- Job: one of a pair that holds a sliding stop block down in its slot, in the base of a robot's turning joint.
- Datum: the slot's middle, at the level of the machined seat on top of its walls.
- Slot: 50.4 mm wide. The walls beside it reach 46 mm from the middle; the seat is 160 mm long.
- Slider: 50 mm wide, 80 long, its top 0.3 mm below the seat. It moves 38 mm either way.
- A 30 mm pin stands up from the slider's middle and moves with it.
- Above: a rib of the turning part sweeps past 14.7 mm over the seat.
- Load: in a crash the pin is pushed with 50 kN, 48 mm above the line of the buffer that stops the slider, so one end of the slider lifts.
- Greasy, sometimes damp.
- 600 a year.

The crash tips the slider with 50 kN x 48 mm. Over its 80 mm length that lifts one end with 30 kN, 15 kN for each keeper.

A plain bar does the job: bright flat S355, 30 x 12, sawn to 144 mm and drilled. Set 34 mm from the slot's middle, it covers 6 mm of the slider's edge and stays 4 mm clear of the pin.

The lift acts about 24 mm from the wall's outer edge and the screws stand 12 mm from it, so they see twice the load: 30 kN, mostly on the two nearest. Six M8 at 24 mm pitch put two screws close to the slider's lifting end, at about 15 kN each, which class 12.9 screws carry.

The heads are countersunk. With 12 mm of bar the rib passes 2.7 mm above; a raised head would be struck.

CAD program (CadQuery, mm):

```python
"""Stop keeper. The origin is the middle of its underside, which lies on the seat, 34 mm to one side of the slot's middle; x runs along the slot."""

import cadquery as cq

CLEAR = {3: 3.4, 4: 4.5, 5: 5.5, 6: 6.6, 8: 9, 10: 11, 12: 13.5, 16: 17.5, 20: 22}
COUNTERSINK = 2.24  # ISO 10642: the head across, in diameters

KEEPER = (144, 30, 12)
KEEPER_SCREWS = [(x, 0) for x in range(-60, 61, 24)]

keeper = (
    cq.Workplane("XY")
    .box(*KEEPER, centered=(True, True, False))
    .faces(">Z")
    .workplane()
    .pushPoints(KEEPER_SCREWS)
    .cskHole(CLEAR[8], COUNTERSINK * 8, 90)
)

result = keeper
```
